This is the visible upper part of a prosthetic right foot, from heel to toes. It should pass for a bare foot, fill a shoe for a 250 mm foot and bend at the toes with every step: 25° usually, 44° at most.

Measure from the foot bolt's axis at the flat ankle face. The heel ends 62 mm behind and the toes 188 mm ahead.
- A wooden keel sits inside, flush with the ankle face, 54.5 mm wide, from 106 mm ahead to 38 mm behind. It must never work loose.
- The foot bolt clamps the shank onto the ankle face. There the shank is 58 mm wide, from 53 mm ahead to 48 behind.
- A separate sole closes the foot along a gently curved seam: 51 mm down at the heel, 61 at the ball, 58 at the toes.
- A heel cushion, 46 mm wide with sides that taper 2°, fills the space under the keel from 54 mm ahead to 49 behind.
- A toe strip 6 mm thick has its top 58 mm down, from 72 to 168 mm ahead. It is 56 mm wide and narrows to 32.

It meets sweat and rain. Sixty a year.

The body has to flex at every step and grip the keel for good, so it is self-skinning polyurethane foam of about 65 Shore A, poured cold round the keel. The foam bonds to the wood as it cures. At 60 a year a plain mould without a press is enough.

The mould parts along the sole's seam. The rooms for cushion and strip open downward there, so the core draws out. The cushion's room keeps its 2° taper. The ankle face is flat and level with the keel, so the shank bears on wood and not on foam.

Outside, the sections run from a rounded heel over the instep to a broad ball. Four clefts about 3 mm deep part the toes and notch their tips. The little toe ends well behind the longest one, and the nails are sunk 0.7 mm. No hinge is needed: ahead of the keel there is only foam and the strip, and the foot bends there.

The part in CadQuery (millimetres):

```python
"""Foot body. Its origin is on the ankle face, where the mould holds the keel.

Toes point to -y, the inner side to +x. The sizes below count z from 80 under the ankle face; the last step lowers the part by that much.
"""

import math
import cadquery as cq

ankle_z = 80
sole_seam = [(-188, 22), (-150, 19.5), (-110, 19), (-75, 20), (-48, 23), (-20, 27), (25, 28), (62, 29)]  # y, z
foot_rows = [  # y, outer x, inner x, depth below the seam, height above it, fullness, rise toward the inner side
    (62, -5, 5, 0.5, 0.5, 2, 0),
    (61, -10, 10, 4, 16, 2, 0),
    (57, -17, 17, 9, 31, 2, 0),
    (48, -24, 24, 13, 53, 2, 0),
    (30, -30, 30, 15, 79, 2.1, 0),
    (5, -31, 31, 14, 110, 2.3, 0),
    (-22, -31, 31, 12, 100, 2.2, 0),
    (-48, -32, 30, 11, 64, 1.9, 0.05),
    (-72, -36, 33, 14, 41, 1.9, 0.15),
    (-98, -38, 39, 18, 26, 2, 0.25),
    (-125, -36, 39, 19, 16, 2.4, 0.3),
    (-150, -32, 36, 16, 12, 3, 0.3),
    (-172, -29, 33, 12, 10, 3, 0.3),
    (-183, -28, 33, 8, 8, 3, 0.3),
    (-187, -28, 32, 4, 4, 3, 0.3),
    (-188, -28, 32, 0.5, 0.5, 3, 0.3),
]
ball_y, toe_root_y, toe_tip_y = -100, -122, -188
toe_clefts = (0.31, -0.13, -0.47, -0.74)  # across the foot, from -1 outside to 1 inside
cleft_depth, cleft_notch = 3, 4
cleft_full_y, cleft_notch_y = -155, -160  # where the clefts reach their depth, and where they begin to notch the tip
cleft_shape = ((0.6, 0.05), (0.4, 0.12))  # share and spread of the crease, and of the toes' rounding beside it
longest_toe, little_toe_lag, toe_corner = 0.55, 22, 9
nails = [(19, -176, 12, 14), (3, -177, 8, 9), (-7, -172, 6, 8), (-17, -168, 5, 6), (-25, -160, 4, 5)]  # x, y, width, length
nail_depth = 0.7
keel_base_z = 22
keel_rows = [  # y, half width, height above the base, fullness
    (-106, 14, 7, 2), (-105, 19, 10.5, 2), (-101, 24, 15, 2), (-94, 26.5, 18.8, 2), (-72, 26.5, 32.5, 2), (-48, 24.5, 56, 2.2),
    (-22, 24, 89, 2.6), (5, 24.5, 101, 2.6), (24, 22, 91, 2.6), (34, 16, 79, 2.6), (38, 7, 69, 2.6),
]
keel_rise_y, keel_rise = -72, 19  # where the keel's underside starts to climb toward the heel, and its angle
keel_ramp_l, keel_ramp_h = 2.5, 2.5  # it starts steeply, so that the foam under it is thick enough to fill
strip_w, strip_t, strip_front_y, strip_corner, strip_rear_corner = 56, 6, -168, 15, 3  # fabric-ply rubber belting, for a firm toe
strip_toe_w = 32  # it backs the whole of the keel's nose, and narrows from the ball to the toes
wedge_w, wedge_front_y, wedge_rear_y, wedge_corner = 46, -54, 49, 6
foam_draft = 2


def fair(rows, knots=None):
    """The batten curve (natural cubic spline) through rows of sizes; knots default to the first column."""
    knots = knots or [row[0] for row in rows]
    gaps = [b - a for a, b in zip(knots, knots[1:])]
    bend = [[0.0] * len(rows[0]) for _ in rows]
    for _ in range(30):
        for k, (g, h) in enumerate(zip(gaps, gaps[1:]), 1):
            around = zip(rows[k - 1], rows[k], rows[k + 1], bend[k - 1], bend[k + 1])
            bend[k] = [(6 * ((c - b) / h - (b - a) / g) - g * p - h * q) / (2 * (g + h)) for a, b, c, p, q in around]

    def row_at(t):
        k = min(max(sum(knot <= t for knot in knots) - 1, 0), len(gaps) - 1)
        v = (t - knots[k]) / gaps[k]
        u = 1 - v
        ends = zip(rows[k], rows[k + 1], bend[k], bend[k + 1])
        return [u * a + v * b + ((u**3 - u) * p + (v**3 - v) * q) * gaps[k] ** 2 / 6 for a, b, p, q in ends]

    return row_at


def run(rows, column):
    """Distance along the outline that the first column and another one draw."""
    distances = [0]
    for a, b in zip(rows, rows[1:]):
        distances.append(distances[-1] + math.hypot(b[0] - a[0], b[column] - a[column]))
    return distances


def steps(start, end, count):
    return [start + (end - start) * k / count for k in range(count + 1)]


def ramp(value, start, end):
    return min(max((value - start) / (end - start), 0), 1)


def oval(angle, fullness):
    """Radius of an oval at that angle; fullness 2 is an ellipse, 3 is nearer a rectangle."""
    c, s = math.cos(math.radians(angle)), math.sin(math.radians(angle))
    return (abs(c) ** fullness + abs(s) ** fullness) ** (-1 / fullness)


def polar(angle, radius):
    return radius * math.cos(math.radians(angle)), radius * math.sin(math.radians(angle))


def curve(points):
    return cq.Edge.makeSpline([cq.Vector(*p) for p in points], parameters=list(range(len(points))))


def space_over(plane):
    """A block on the plane, large enough to cut off all that lies over it."""
    return cq.Workplane(plane).rect(400, 400).extrude(200)


seam_at = fair(sole_seam)
foot_knots = run(foot_rows, 3)
foot_at = fair(foot_rows, foot_knots)
ankle_plane = cq.Plane(origin=(0, 0, ankle_z), xDir=(1, 0, 0), normal=(0, 0, 1))


def foot_section(row):
    """The arch over the seam, and the line across the seam that closes it."""
    y, x0, x1, _, height, fullness, rise = row
    arch, floor = [], []
    for angle in steps(0, 180, 90):
        u, v = polar(angle, oval(angle, fullness))
        cleft = sum(share * math.exp(-(((u - c) / spread) ** 2)) for c in toe_clefts for share, spread in cleft_shape)
        lag = little_toe_lag * ramp(u, longest_toe, -1) ** 2 + toe_corner * (ramp(u, longest_toe, 1) ** 3 + ramp(u, -0.7, -1) ** 3)
        x = (x0 + x1) / 2 + (x1 - x0) / 2 * u
        along = y + lag * ramp(y, ball_y, toe_tip_y) ** 2 + cleft_notch * cleft * ramp(y, cleft_notch_y, toe_tip_y) ** 2
        groove = min(cleft_depth, 0.4 * height) * cleft * math.sin(math.pi / 2 * ramp(y, toe_root_y, cleft_full_y)) ** 2
        z = seam_at(along)[1]
        floor.append((x, along, z))
        arch.append((x, along, z + v * (height * (1 + rise * u) - groove)))
    return curve(arch), curve(floor)


def foot_skin():
    """The solid foot above the sole's seam."""
    stations = [t for a, b in zip(foot_knots, foot_knots[1:]) for t in steps(a, b, max(round((b - a) / 7), 2))[:-1]] + [foot_knots[-1]]
    sections = [foot_section(foot_at(t)) for t in stations]
    # the toe end is not flat, so the loft stays open and both ends are closed here
    skin = cq.Solid.makeLoft([cq.Wire.assembleEdges(section) for section in sections])
    ends = [cq.Face.makeRuledSurface(*section) for section in (sections[0], sections[-1])]
    return cq.Workplane(obj=cq.Solid.makeSolid(cq.Shell.makeShell([*skin.Faces(), *ends])))


def foot_upper():
    """The foot above the sole, with its flat ankle face and its toenails."""
    skin = foot_skin()
    nail_z = seam_at(toe_tip_y)[1] + 1
    nail_beds = cq.Workplane("XY")
    for x, y, w, l in nails:
        nail_beds = nail_beds.union(
            cq.Workplane("XY", origin=(x, y, nail_z)).rect(w, l).extrude(15).edges("|Z").fillet(0.4 * w)
        )
    nail_beds = nail_beds.cut(skin.translate((0, 0, -nail_depth)))
    return skin.cut(space_over(ankle_plane)).cut(nail_beds)


def keel_underside(y):
    """The height of the keel's sloping underside."""
    return keel_base_z + keel_ramp_h + (y - keel_rise_y - keel_ramp_l) * math.tan(math.radians(keel_rise))


keel_slope = cq.Plane(origin=(0, 0, keel_underside(0)), xDir=(1, 0, 0), normal=(0, *polar(90 + keel_rise, 1)))


def keel_blank():
    knots = run(keel_rows, 1)
    row_at = fair(keel_rows, knots)
    sections = []
    for y, half, height, fullness in map(row_at, steps(0, knots[-1], 36)):
        points = [polar(angle, oval(angle, fullness)) for angle in steps(0, 180, 24)]
        arch = curve([(half * u, y, keel_base_z + height * v) for u, v in points])
        sections.append(cq.Wire.assembleEdges([arch, cq.Edge.makeLine(arch.endPoint(), arch.startPoint())]))
    slope = [(y, keel_underside(y)) for y in (wedge_rear_y, keel_rise_y + keel_ramp_l)]
    under = (
        cq.Workplane("YZ")
        .polyline([(keel_rise_y - keel_ramp_l, keel_base_z - keel_ramp_h), (wedge_rear_y, keel_base_z - keel_ramp_h), *slope])
        .close()
        .extrude(strip_w, both=True)
    )
    return cq.Workplane(obj=cq.Solid.makeLoft(sections)).cut(space_over(ankle_plane)).cut(under)


def strip_blank():
    side = [(strip_toe_w / 2, strip_front_y), (strip_w / 2, ball_y), (strip_w / 2, keel_rise_y)]
    return (
        cq.Workplane("XY", origin=(0, 0, keel_base_z))
        .polyline([*side, *[(-x, y) for x, y in reversed(side)]])
        .close()
        .extrude(-strip_t)
        .edges("|Z and (not >Y)")
        .fillet(strip_corner)
        .edges("|Z and >Y")
        .fillet(strip_rear_corner)
    )


def wedge_room():
    """The room of the heel wedge, from under the sole's seam up to the keel's sloping underside."""
    base_z = keel_base_z - strip_t
    outline = (
        cq.Sketch()
        .rect(wedge_w, wedge_rear_y - wedge_front_y)
        .vertices("<Y")
        .fillet(wedge_corner)
        .reset()
        .vertices(">Y")
        .fillet(wedge_w / 2 - 1)
        .reset()
    )
    return (
        cq.Workplane("XY", origin=(0, (wedge_front_y + wedge_rear_y) / 2, base_z))
        .placeSketch(outline)
        .extrude(ankle_z - base_z, taper=foam_draft)
        .cut(space_over(keel_slope))
    )


body = foot_upper()
for room in (keel_blank(), wedge_room(), strip_blank()):
    body = body.cut(room)

result = body.translate((0, 0, -ankle_z))
```
